- Joins the shaft of a gear motor, or of a slip ring, to an aluminium plate that turns with it. Two uses share one piece: a thruster's arm and a winch drum.
- Datum: the face of the plate on which it stands. The plate has a 46 mm hole. On the winch it is a disc 800 mm across.
- Shaft: stainless steel, 44.96 mm, with a 13 mm cross-hole 25 mm from the datum.
- On the arm, the shaft ends 50 mm from the datum. On the winch, a fixed wall stands 62 mm from it.
- The cross-hole takes a spring pin, 13 x 80 mm.
- Torque: 400 N m, 600 N m at peak, both ways.
- The motor must come off for service, in sea water.
- 12 a year.

A plain ring does for both uses. It is bored from 6061 bar, so that it can be welded to the aluminium plate, and cross-drilled before welding. Afterwards the winch's disc would be in the way: it reaches 360 mm beyond the ring, and the hole lies only 25 mm above it.

At 50 mm it ends level with the arm's shaft, and still leaves 12 mm to the winch's wall. The cross-hole sits at mid-length.

The outside is 80 mm, the pin's own length, so the pin bears on the whole of both walls. At 600 N m each wall takes 600 / (2 x 0.0313) = 9.6 kN on 17.4 x 13 mm, or 42 MPa, which 6061 bears even when softened by the weld.

The bore is 45.2 mm. With about 0.2 mm of play the shaft slides out by hand once the pin is driven through. Chamfers of 1 mm lead it back in. In sea water bare aluminium corrodes against the stainless shaft and would grip it, so bore and pin are packed with waterproof grease at each fitting.

The model, in FreeCAD:

```python
"""Hub boss."""

import FreeCAD as App
import Part
from FreeCAD import Vector

BOSS_D, BOSS_BORE, BOSS_L = 80, 45.2, 50
PIN_D = 13  # spring pins
CHAMFER = 1

boss = Part.makeCylinder(BOSS_D / 2, BOSS_L)
boss = boss.cut(Part.makeCylinder(BOSS_BORE / 2, BOSS_L + 2, Vector(0, 0, -1)))

# Both ends of the bore and the top outer edge
rims = [
    e for e in boss.Edges
    if isinstance(e.Curve, Part.Circle)
    and (e.CenterOfMass.z > BOSS_L / 2 or e.Curve.Radius < (BOSS_BORE + BOSS_D) / 4)
]
boss = boss.makeChamfer(CHAMFER, rims)

pin_hole = Part.makeCylinder(
    PIN_D / 2, BOSS_D + 2, Vector(-BOSS_D / 2 - 1, 0, BOSS_L / 2), Vector(1, 0, 0)
)
boss = boss.cut(pin_hole)

result = boss
Part.show(result)
```
